- End stop for the coil spring of a belt pulley. Datum: a shoulder on the post.
- Post: 35 mm thread passes through the plate. The shoulder reaches out to 38.8 mm diameter, with a 0.2 mm round in its corner with the post. Full thread begins 1.6 mm behind it.
- Nut behind the plate: 46 mm across flats, clamping with about 14 kN.
- Spring in front: 5.5 mm wire, 70 mm outside, growing to about 72 mm when compressed and twisted; 540 to 670 N. Its end coil must be kept near the centre.
- A sleeve 54 mm across comes within 2.5 mm of the shoulder, inside the spring.
- Dust and splashed water; 8,000 rpm.
- One per pulley, 20,000 a year.

A shallow cup carries the spring on its floor and centres it with its wall, and can be drawn from sheet in quantity. I choose 1.9 mm DC01, pierced and zinc plated.

The thickness has a lower limit: below 1.6 mm the nut would run out of thread before it clamped. It also suits the load. The spring presses at radius 32 and the nut supports the floor to radius 23, so bending there is 6 × 667 × 9.2 / (2π × 23 × 1.9²) = 71 MPa.

The hole is 35.3 mm, which passes the thread with 0.15 mm of play all round. With so little play, a sharp inner edge could ride on the 0.2 mm round in the shoulder's corner and keep the plate from seating flat. I give that edge a 0.3 mm chamfer, which clears the round even when the plate sits hard against one side of the post. It leaves a 1.4 mm wide ring on the shoulder. The wall is 72.8 mm inside, for the grown coil. At 13 mm overall height it stands 11 mm above the floor, two wire diameters.

The part in FreeCAD (millimetres):

```python
"""Spring plate. z from the outside of the cup's floor; the post's shoulder bears on the floor's inside, at z = PLATE_T."""

import FreeCAD as App
import Part
from FreeCAD import Vector

THREAD_D = 35
SPRING_D = 70
CUP_D, CUP_ROUND = SPRING_D + 2.8, 1.3  # the wall centres the end coil, with room for the coil to swell under load and twist
PLATE_H, PLATE_T = 13, 1.9  # 14 gauge sheet
PLATE_HOLE_D = THREAD_D + 0.3
HOLE_CHAMFER = 0.3  # clears the 0.2 mm round in the shoulder's corner, so that the floor seats flat

hole, rim = PLATE_HOLE_D / 2, CUP_D / 2 + PLATE_T
outer_round = CUP_ROUND + PLATE_T


def round_bottomed(radius, z, bottom_round):
    """Cylinder from z up to PLATE_H, with its bottom edge rounded."""
    cylinder = Part.makeCylinder(radius, PLATE_H - z, Vector(0, 0, z))
    bottom = [e for e in cylinder.Edges if abs(e.CenterOfMass.z - z) < 0.001]
    return cylinder.makeFillet(bottom_round, bottom)


plate = round_bottomed(rim, 0, outer_round)
plate = plate.cut(round_bottomed(rim - PLATE_T, PLATE_T, CUP_ROUND))
plate = plate.cut(Part.makeCylinder(hole, PLATE_H))
plate = plate.cut(
    Part.makeCone(hole, hole + HOLE_CHAMFER, HOLE_CHAMFER, Vector(0, 0, PLATE_T - HOLE_CHAMFER))
)

result = plate
Part.show(result)
```
